This carrier links an electronic pipette's lead screw to a magnet that grips the piston's steel core; it slides 17 mm up and 2.5 mm down from its start and must stop the screw from turning under 1.5 N mm. Measured up from the core's flat face at the start, the 4 x 6 mm rod magnet stands at 0, a light beam at 32.5 mm, to be blocked at the start and below but free higher up, crosses a 3 mm gap that lies 6.5 to 10.7 mm from the axis, and the screw's collar rests at 38.5 mm, with a knurled 1.7 mm stub 6 mm long below it. The chassis guides the carrier in a bore at least 6.1 mm wide, with a 2.4 mm slot from 27 mm up, the lower end must pass a 6.1 mm hole, and about 7 N pulls on the magnet when it is parted; yearly need 20,000.

One vane does two jobs here. It is 2.1 mm thick and runs in the 2.4 mm slot, where it holds the screw's torque with less than 0.5 N (1.5 N mm / 3.2 mm). It reaches 10 mm from the axis, into the light gate. It spans 30.5 to 38.5 mm, so it blocks the beam at the start and all the way down, and frees it after 2 mm of lift.

The body is 5.8 mm across, which passes the 6.1 mm hole and bore with 0.15 mm a side. It begins 0.3 mm above the magnet's end, so that steel meets magnet and no plastic holds them apart. The magnet's seat is 4.16 mm wide, with room for adhesive.

PA6 slides well in the chassis and yields enough for the knurled stub, which is pressed into a 1.62 mm bore. The part is injection moulded. A core pin from each end makes it hollow throughout, and the bore between magnet and stub tapers to release the pin.

The model, in FreeCAD:

```python
"""Magnet carrier."""

import FreeCAD as App
import Part
from FreeCAD import Vector

MAGNET_D, MAGNET_H, MAGNET_PROUD = 4, 6, 0.3  # holds about 7 N; the greased seal drags about 1 N, and 3 N after standing
CARRIER_D, CARRIER_L = 5.8, 38.5
VANE_T = 2.1
VANE_H = 8
VANE_REACH = 10
STUB_L = 6
BLANK_D, LEAD_IN = 1.7, 0.2  # blank on which an M2 thread is rolled; chamfer at ends and mouths that meet unseen


def outline(*corners):
    """A closed outline."""
    points = [Vector(x, 0, z) for x, z in corners]
    return Part.Face(Part.makePolygon(points + points[:1]))


r, seat, stub = CARRIER_D / 2, MAGNET_D / 2 + 0.08, BLANK_D / 2 - 0.04
carrier = Part.makeCylinder(r, CARRIER_L - MAGNET_PROUD, Vector(0, 0, MAGNET_PROUD))
vane = Part.makeBox(VANE_T, VANE_REACH, VANE_H, Vector(-VANE_T / 2, 0, CARRIER_L - VANE_H))
bore = outline((0, 0), (seat, 0), (seat, MAGNET_H), (1.6, MAGNET_H), (stub, CARRIER_L - STUB_L), (stub, CARRIER_L - 2 * LEAD_IN),
               (stub + LEAD_IN, CARRIER_L), (0, CARRIER_L)).revolve(Vector(0, 0, 0), Vector(0, 0, 1), 360)

result = carrier.fuse(vane).cut(bore).removeSplitter()
Part.show(result)
```
